- Guides a rubber track belt round the rear of a seabed crawler, and turns freely with it.
- Datum: the wheel's axis, 172 mm above ground; the belt with its lugs is 26 mm thick.
- The disc runs on a row of steel clips 23 mm wide. Guide lugs rise just outside that row and must not rub.
- Hub: a 46 mm boss, and a flange 82 mm across with six M6 threads on a 70 mm circle.
- Each screw passes through a steel sleeve that stands on the flange: 11.96 mm across and 17 mm long, under a head 16 mm across and 2 mm thick. The screws' preload must stay in the sleeves.
- Peak belt load 1.67 kN, radially; about 50 rpm.
- Sand and salt water, no lubricant.
- 48 a year.

Height fixes the radius: 172 - 26 = 146 mm. The width is 20 mm in a 23 mm row, which leaves 1.5 mm before the guide lugs.

HDPE of the ultra-high-molecular-weight grade (UHMW) suits steel clips in wet sand: it needs no grease, does not corrode and wears far more slowly than plain HDPE. The load is mild, too. On the boss alone it is 1,667 / (46 x 20) = 1.8 MPa, so a plain disc without spokes or a metal rim is enough.

Plastic creeps under a tight screw, so the holes are made for the sleeves. Each is 12 mm through, with a counterbore 17 mm wide and 3 mm deep. That leaves 17 mm of plastic under the sleeve's head, the sleeve's own length: the head keeps the disc on, and the screw tightens on steel. The centre hole is 46.2 mm, an easy fit on the boss.

Outline, bore and counterbores are all routed from one side of a 20 mm plate.

The part in build123d (millimetres):

```python
"""Idler disc."""

import math
from collections import namedtuple
from functools import cache
from build123d import *

WHEEL_R = 146
WHEEL_T = 20
HUB_D = 46
HUB_PCD = 70
ODD_SCREW_A = 3  # degrees, only for the toothed wheels that share this hole pattern; the idler disc's six holes are evenly spaced
DOWEL_D = 12
DOWEL_L = 17
DOWEL_FLANGE = (16, 2)
DOWEL_SEAT = 1.5
DOWN = (0, 0, -1)
Bore = namedtuple("Bore", "at along d depth through thread sink cone reamed", defaults=(None, None, None, False))


def plain(points, along, d, depth, sink=None, cone=None):
    """Through holes; sink is a counterbore's diameter and depth, cone a countersink's diameter."""
    return tuple(Bore(tuple(p), along, d, depth, True, None, sink, cone) for p in points)


def drill(holes):
    """Cuts the holes into the part that is being built."""
    tools = []
    for hole in holes:
        mouth = Plane(hole.at, z_dir=hole.along)
        tool = Solid.make_cylinder(hole.d / 2, hole.depth, mouth)
        if not hole.through:
            tool += Solid.make_cone(hole.d / 2, 0, 0.3 * hole.d, mouth.offset(hole.depth))
        for wider in filter(None, (hole.thread, hole.sink)):
            tool += Solid.make_cylinder(wider[0] / 2, wider[-1], mouth)
        if hole.cone:
            tool += Solid.make_cone(hole.cone / 2, hole.d / 2, (hole.cone - hole.d) / 2, mouth)
        tools.append(tool)
    if tools:
        add(tools, mode=Mode.SUBTRACT)


def polar(r, degrees, *z):
    return (r * math.cos(math.radians(degrees)), r * math.sin(math.radians(degrees)), *z)


def wheel_screws(z, odd=0):
    """A wheel's six screws; the first is odd degrees out of step."""
    return [polar(HUB_PCD / 2, 30 + 60 * k + (0 if k else odd), z) for k in range(6)]


SPROCKET_HOLES, IDLER_DISC_HOLES = (
    plain(wheel_screws(WHEEL_T / 2, odd), DOWN, DOWEL_D, WHEEL_T, (DOWEL_FLANGE[0] + 1, WHEEL_T + seat - DOWEL_L)) for seat, odd in ((DOWEL_SEAT, ODD_SCREW_A), (0, 0))
)


@cache
def make_idler_disc(holes=IDLER_DISC_HOLES):
    with BuildPart() as disc:
        Cylinder(WHEEL_R, WHEEL_T)
        Hole(HUB_D / 2 + 0.1)
        drill(holes)
    return disc.part


result = make_idler_disc()
```
